A lifting column on an inspection robot needs a piece on its top end that carries the sensor head, about 8 kg with instruments. From the column's axis, the column offers four M8 threads on a 90 mm square in a 144 mm square end; the head's floor hangs from two upright tabs that lie flat against the column's front and rear faces, each with two M5 clearance holes at ±22 mm, 6 mm above the column's end. The head's flat roof rests on top and is held, together with a camera bracket, by four M5 screws from above at 33 and 57 mm forward and ±30 mm sideways, so nothing may stand proud there; 20 are needed a year, for damp air with ammonia.

Three sets of screws meet here: down into the column, down from the roof, and in from the front and rear edges. A solid plate takes them all, so I cut it from 6061 and anodise it, masking the threads.

The edge screws set the thickness. At 12 mm, an M5 thread in mid-edge keeps 3.5 mm of metal above and below. The threads are 12 mm deep. Even if these four carried all 8 kg, each would take only 20 N.

The outline is the column's own 144 mm square, so the tabs lie flat across plate and tube. The M8 screws are countersunk, which leaves the top flat for the roof; their heads sink about 4.5 mm and leave some 7.5 mm of plate beneath. The four roof threads go right through.

A 64 x 56 mm window, set 15 mm to the rear to stay clear of the roof threads, takes about 0.11 kg off the top of the mast.

The model, in OpenSCAD:

```openscad
// Top plate. Bolted on the column.

$fn = 96;

SIDES = [1, -1];  // left, right; or front, rear
CLEAR = [[3, 3.4], [4, 4.5], [5, 5.5], [6, 6.6], [8, 9], [10, 10.5]];  // clearance holes, ISO 273
PITCH = [[3, 0.5], [4, 0.7], [5, 0.8], [6, 1], [8, 1.25], [10, 1.5]];
TAP_DRILL = [[3, 2.5], [4, 3.3], [5, 4.2], [6, 5], [8, 6.8]];
SUNK_HEAD = 2.24;  // head of ISO 10642, in diameters
COLUMN_X = 85;
UPPER = 144;
TUBE_R = 3;
TOP_PLATE_T = 12;
COLUMN_BOLT = 45;
HANGER_SCREW = 22;
COVER_SCREW_X = [118, 142];
COVER_SCREW_Y = 30;
EPS = 0.01;

function corners(x, y) = [for (a = SIDES, b = SIDES) [a * x, b * y]];
function along_x(off) = [for (s = SIDES) [s * off, 0]];

module rounded_rectangle(x, y, r) {
    offset(r = r) square([x - 2 * r, y - 2 * r], center = true);
}

// Holes that go down from z = 0 into the piece.
module holes(spots, d, depth) {
    for (p = spots)
        translate([p[0], p[1], -depth]) cylinder(h = depth + EPS, d = d);
}

// Blind holes that end in the drill's point.
module drilled(spots, d, depth) {
    for (p = spots)
        translate([p[0], p[1], 0])
            rotate_extrude()
                polygon([[0, -depth - 0.3 * d], [d / 2, -depth], [d / 2, EPS], [0, EPS]]);
}

// Blind threads, drilled three pitches deeper.
module tapped(spots, size, depth) {
    holes(spots, size, depth);
    drilled(spots, lookup(size, TAP_DRILL), depth + 3 * lookup(size, PITCH));
}

// Countersunk clearance holes for ISO 10642.
module sunk(spots, size, depth) {
    head_r = SUNK_HEAD * size / 2;
    holes(spots, lookup(size, CLEAR), depth);
    for (p = spots)
        translate([p[0], p[1], -head_r])
            cylinder(h = head_r + EPS, r1 = 0, r2 = head_r + EPS);
}

COLUMN_BOLTS = corners(COLUMN_BOLT, COLUMN_BOLT);
COVER_SCREWS = [for (x = COVER_SCREW_X, s = SIDES) [x - COLUMN_X, s * COVER_SCREW_Y]];
TOP_THREAD = 12;

difference() {
    linear_extrude(TOP_PLATE_T)
        difference() {
            rounded_rectangle(UPPER, UPPER, TUBE_R);
            translate([-15, 0]) rounded_rectangle(64, 56, 10);
        }

    translate([0, 0, TOP_PLATE_T]) {
        sunk(COLUMN_BOLTS, 8, TOP_PLATE_T + EPS);
        holes(COVER_SCREWS, 5, TOP_PLATE_T + EPS);
    }

    for (s = SIDES)
        translate([s * UPPER / 2, 0, TOP_PLATE_T / 2])
            rotate([90, 0, s * 90])
                tapped(along_x(HANGER_SCREW), 5, TOP_THREAD);
}
```
